When the moving part of a test rig overruns, an arm strikes a rubber buffer, and this part holds that buffer on a slotted upright. The buffer is 25 mm across with an M6 stud 18 mm long; its axis runs parallel to the upright, 16 mm off the face. The upright is 45 mm wide, with a slot down the middle for M8 nuts. At the lower stops the buffer's foot must stand 58 mm above a cross member that can bear load. The worst blow is 1,150 N along the buffer's axis. Four are needed a year, two facing up and two facing down.

The blow acts 16 mm off the upright, so it pushes the block along the slot and also tips it. A length of 58 mm lets the lower blocks stand on the cross member, which takes the push directly. The same piece, turned over, serves the upper stops.

It is an L: a nose 30 mm high and 18 mm long, as deep as the stud, and a base 8 mm thick with two M8 holes at 27 and 48 mm. The first screw's head clears the nose by 2.5 mm, so it holds close to where the nose wants to lift. There, 1,150 N × 12 mm bends a section of 21 × 8 mm to 62 MPa, well within 6061.

Square bar, 30 mm, is sawn to length; the mill cuts the step and the screw holes.

The model, in CadQuery:

```python
"""Limit block. Lies on the slot at z = 0; the buffer stands on the face x = 0."""

import cadquery as cq

CLEAR = {3: 3.4, 4: 4.5, 5: 5.5, 6: 6.6, 8: 9, 10: 10.5, 12: 13}
MODULE = 45
BEAM_HIGH = 2 * MODULE
STROKE = 160  # each way to the buffers
SLIDER_Z = 332
BLOCK_HIGH = 92
ARM_Z = SLIDER_Z + BLOCK_HIGH / 2
BUFFER_HIGH = 25
BUFFER_STUD = 18
BUFFER_OUT = 16
LIMIT_WIDE, LIMIT_HIGH, LIMIT_NOSE, LIMIT_BASE, LIMIT_HOLES = 30, 30, BUFFER_STUD, 8, (27, 48)
LIMIT_LONG = ARM_Z - STROKE - BUFFER_HIGH - (BEAM_HIGH + MODULE)  # the lower block stands on the cross member

start = (False, True, False)
base = cq.Workplane("XY").box(LIMIT_LONG, LIMIT_WIDE, LIMIT_BASE, centered=start)
nose = cq.Workplane("XY").box(LIMIT_NOSE, LIMIT_WIDE, LIMIT_HIGH, centered=start)
screws = (
    cq.Workplane("XY")
    .pushPoints([(x, 0) for x in LIMIT_HOLES])
    .circle(CLEAR[8] / 2)
    .extrude(LIMIT_BASE)
)
stud = cq.Workplane("YZ", origin=(0, 0, BUFFER_OUT)).circle(6 / 2).extrude(LIMIT_NOSE)

result = base.union(nose).cut(screws).cut(stud)
```
